Datum: vessels' centre line (x forward, y across) and the plane z 0, where spring pins touch them from below.

- Strip: body 17 x 71, flange 18 x 82 with underside at z 13.5, 4 mm notch at the +y end.
- Two cuvettes at y ±57: stems 5 x 10, 18 long, feet at z 2.5.
- A 0.5 mm contact leaf on each side of each stem, 6 wide, reaching z 16.5. Its foot lies at z 0 with screws at x ±14, 4.5 either side of the cuvette's centre.
- Carriage: underside z 9, front x -136, M4 screws at x -167 and -144, y ±61.
- Front opening: 145 wide, z -25.5 to 44.5; outer face x 46.
- Fixed plate above the rims and the strip's ends: underside z 15.7. At each cuvette it has a slot 18 wide, open to the front.
- Closing, it pushes a tray, 147 wide, at x 14, z -22 to -14, with 55 N.

Travel is 110 mm. A hand presses the vessels with 20 N. Spills, 70% ethanol, 1,000 V. 1,000 yearly.

High voltage and this many pockets call for a moulded insulator: PC-ABS V0 with 3 mm main walls.

The deck and its 21 mm deep sides form a channel that hangs from the carriage by four M4 inserts. A 20 N hand, 144 mm from the front screws, stresses it to about 4 MPa. Further forward the sides go deeper, and that step pushes the tray.

The strip's nest is 17.6 x 71.6 mm, with 0.3 mm of play all round. A 3 mm key enters the notch, so a reversed strip stands too high to go in. The deck dips 5 mm beside the strip for finger and thumb.

Cuvettes stand in towers up to z 20. Chambers open from below take the leaves and break into the pockets.

A rim keeps spills on the deck and ends 0.3 mm under the fixed plate. The front, 143 x 68 mm, has 1 mm of room in its opening.

The model, in CadQuery:

```python
"""Drawer."""

from math import radians, tan
import cadquery as cq

LENGTH = 280
WIDTH = 245
WALL = 3
SHUT_OFF = 3
BOSS_D = 9
FRONT_T = 3
FRONT_X = 275
AXIS_Z = 67
MOTOR_X = 43
BLOCK_T = 12
BUSH_FLANGE = 1
CARRIAGE_X = MOTOR_X + BLOCK_T + BUSH_FLANGE
CARRIAGE_H = 28
DRAWER_SCREWS = [(CARRIAGE_X + x, y) for x in (9, 32) for y in (-61, 61)]
NEST_X, PAD_Z = 232, 44  # the vessels' centre line, and the plane in which they are contacted
DECK_Z = AXIS_Z - CARRIAGE_H / 2
DECK = DECK_Z - PAD_Z
DRAWER_Y, DRAWER_REAR, DRAWER_DRAFT, SKIRT_Z, FACE_Z, RIM_X, PUSH_X, CHEEK_X = 71.5, 58, 0.6, 32, (19.5, 87.5), 99, 246, 252
WELL_PITCH = 9
WELL_D = 8
WELL_ROWS = 8
STRIP_H = 15
STRIP_FLANGE = (18, 82, 1.5)
NEST_PLAY, KEY_W, SEAT_T, LIP_H, SCOOP, SCOOP_DEEP = 0.3, 3, 4, 1.5, (54, 40), 5
CUVETTE_Y = 57
STEM = (5, 10)
POCKET_FLOOR = 2.5
TOWER, TOWER_H, TOWER_WALL = (19.6, 15), 20, 2.2
CONTACT_SCREW_X, CONTACT_SCREW_Y = 14, 4.5  # the heads pass on either side of the pins
LEAF_T = 0.5
LEAF_W = 6
HOLD_GAP, RIM_GAP = 0.7, 0.3  # under the fixed plate: the pins lift the strip through the first; it is drawn on its seats
HOLD_Z = PAD_Z + STRIP_H + HOLD_GAP


def both(*xs, y):
    return [(x, side * y) for x in xs for side in (-1, 1)]


def across(*corners, half=WIDTH):
    """A side view drawn out to both sides."""
    return cq.Workplane("XZ").polyline(corners).close().extrude(half, both=True)


FACE_X, FACE_LOW, FACE_TOP = FRONT_X + FRONT_T - NEST_X, FACE_Z[0] - PAD_Z, FACE_Z[1] - PAD_Z
SHUT_LEAN, PUSH = tan(radians(SHUT_OFF)), PUSH_X - NEST_X - 0.1  # the open rear end and the step that pushes the tray lean, for the mould's halves to meet on them
DRAWER_UNDER = [(DRAWER_REAR - NEST_X, SKIRT_Z - PAD_Z), (PUSH, SKIRT_Z - PAD_Z), (PUSH + (SKIRT_Z - FACE_Z[0]) * SHUT_LEAN, FACE_LOW)]
DECK_REAR = (DRAWER_REAR - NEST_X + (DECK_Z - SKIRT_Z) * SHUT_LEAN, DECK)
NEST = (WELL_PITCH + WELL_D + 2 * NEST_PLAY, (WELL_ROWS - 1) * WELL_PITCH + WELL_D + 2 * NEST_PLAY)
SEAT_Z = STRIP_H - STRIP_FLANGE[2]
CUVETTES = [(0, -CUVETTE_Y), (0, CUVETTE_Y)]
CONTACT_FEET = [(x, y + middle) for _, middle in CUVETTES for x, y in both(-CONTACT_SCREW_X, CONTACT_SCREW_X, y=CONTACT_SCREW_Y)]
DRAWER_INSERTS = [(x - NEST_X, y) for x, y in DRAWER_SCREWS]


def drafted(size, low, high, places=((0, 0),), radius=1, taper=DRAWER_DRAFT, blend=0):
    """Blocks of that size at the height low, which narrow toward the height high, and may be rounded there."""
    plan = cq.Sketch().rect(*size).vertices().fillet(radius)
    plane = cq.Plane((0, 0, low), (1, 0, 0), (0, 0, 1 if high > low else -1))
    block = cq.Workplane(plane).placeSketch(plan).extrude(abs(high - low), taper=taper)
    if blend:
        block = block.faces(">Z" if high > low else "<Z").edges().fillet(blend)
    return cq.Workplane("XY").pushPoints(places).eachpoint(lambda loc: block.val().moved(loc))


def drawer_body(inset, low, high):
    """The drawer's plan, which runs out past its rear end."""
    return drafted((LENGTH, 2 * (DRAWER_Y - inset)), low, high, [(FACE_X - inset - LENGTH / 2, 0)], 1.5 if inset else WALL + 1, blend=inset / 4)


def chambers():
    """Rooms for the cuvette contacts, open from below. They break into the pockets, where the mould's halves meet on them."""
    high = TOWER_H - TOWER_WALL
    inner, outer = STEM[0] / 2 + 0.2 - high * SHUT_LEAN, TOWER[0] / 2 - TOWER_WALL
    middle = (inner + outer) / 2
    return drafted((outer - inner, LEAF_W + 2.4), 0, high, both(-middle, middle, y=CUVETTE_Y), 1.5, SHUT_OFF)


def pockets():
    """The cuvettes' stems stand in these."""
    return drafted((STEM[0] + 2.5 * NEST_PLAY, STEM[1] + 2.5 * NEST_PLAY), TOWER_H, POCKET_FLOOR, CUVETTES, 0.5)


def scoop_wall():
    """The deck dips here, to leave room for finger and thumb on both sides of the strip."""
    return drafted([size + 2 * WALL - 0.5 for size in SCOOP], DECK - WALL, DECK - SCOOP_DEEP - WALL, radius=10.5, taper=5, blend=4.5)


rim_x, rim_z, floor = RIM_X - NEST_X, HOLD_Z - RIM_GAP - PAD_Z, DECK - SCOOP_DEEP
side_view = (
    across(*DRAWER_UNDER, (FACE_X + 1, FACE_LOW), (FACE_X + 1, FACE_TOP), (FACE_X - WALL - 2, FACE_TOP),
           (CHEEK_X - NEST_X, rim_z), (rim_x, rim_z), (rim_x - 1, DECK), DECK_REAR)
    .edges(cq.selectors.NearestToPointSelector((CHEEK_X - NEST_X, 0, rim_z))).fillet(5)
    .edges(cq.selectors.NearestToPointSelector((rim_x, 0, rim_z))).fillet(1)
)
drawer = (
    drawer_body(0, FACE_LOW, FACE_TOP)
    .intersect(side_view)
    .cut(drawer_body(WALL, FACE_LOW, DECK - WALL))
    .cut(drawer_body(WALL, FACE_TOP, DECK))
    .union(drafted((WALL - 0.5, 2 * DRAWER_Y - WALL), DECK, rim_z - 1, [(rim_x + WALL, 0)], 0.5))  # closes the rim, which keeps spills on the deck
)
gutter = across((FACE_X - 14, DECK + 1), (FACE_X - 10, DECK - 2), (FACE_X, DECK - 2), (FACE_X, DECK + 1))
drawer = drawer.cut(drawer_body(WALL, FACE_TOP, DECK - 1).intersect(gutter))  # catches spills, and keeps the front free of sink

# strip nest: a lip against spills, which dips through the finger scoop
drawer = (
    drawer.union(scoop_wall())
    .union(drafted((NEST[0] + 2 * WALL, NEST[1] + 2 * WALL), DECK, DECK + LIP_H, radius=5))
    .cut(drafted(SCOOP, DECK + LIP_H, floor, radius=8, taper=5, blend=2))
    .union(drafted((NEST[0] + 2 * WALL, SCOOP[1] + 2), floor, floor + LIP_H))
    .cut(drafted(NEST, DECK + 0.5, DECK + LIP_H, radius=WELL_D / 2, taper=-40))  # lead-in
)

# a seat with a lead-in at each end, and at one a key, on which a reversed strip stands too high to go in
drawer = (
    drawer.union(drafted((NEST[0] - 4, SEAT_T + 1), DECK, SEAT_Z, both(0, y=(NEST[1] + SEAT_T - 1) / 2)))
    .union(drafted((KEY_W, WALL + 1), DECK, STRIP_H, [(0, STRIP_FLANGE[1] / 2 + 0.2)]))
    .cut(drafted(NEST, floor - WALL, SEAT_Z, radius=WELL_D / 2, taper=-DRAWER_DRAFT))
    .cut(drafted(NEST, SEAT_Z - 2.5, SEAT_Z, radius=WELL_D / 2, taper=-35))
)

# cuvette towers, with two bosses for each contact
feet = cq.Workplane("XY", origin=(0, 0, LEAF_T)).pushPoints(CONTACT_FEET)
drawer = (
    drawer.union(drafted(TOWER, DECK, TOWER_H, CUVETTES, 2))
    .union(drafted(TOWER, DECK - WALL, LEAF_T, CUVETTES, 2))
    .union(feet.eachpoint(lambda loc: cq.Solid.makeCone(2.5, 2.6, DECK - WALL - LEAF_T).moved(loc), True))
    .cut(feet.circle(0.85).extrude(7))
)
drawer = (
    drawer.edges()
    .filter(lambda edge: abs(edge.Center().x) < CONTACT_SCREW_X + WALL and abs(abs(edge.Center().y) - CUVETTE_Y) < TOWER[1] * 0.6)
    .filter(lambda edge: min(abs(edge.Center().z - z) for z in (DECK, DECK - WALL)) < 0.01)
    .fillet(WALL / 4)
    .cut(chambers())
    .cut(pockets())
    .cut(drafted(STEM, TOWER_H - 1.4, TOWER_H, CUVETTES, 0.3, -40))  # lead-in
)

inserts = cq.Workplane("XY", origin=(0, 0, DECK - WALL - 4)).pushPoints(DRAWER_INSERTS)
drawer = (
    drawer.union(inserts.eachpoint(lambda loc: cq.Solid.makeCone(BOSS_D / 2 - 0.1, BOSS_D / 2, 4).moved(loc), True))
    .cut(inserts.circle(2.5).extrude(LENGTH, both=True))
    .edges("%CIRCLE")
    .filter(lambda edge: edge.IsClosed() and abs(edge.Center().z - (DECK - WALL)) < 0.01 and abs(2 * edge.radius() - BOSS_D) < 0.5)
    .fillet(1)
)

result = drawer
```
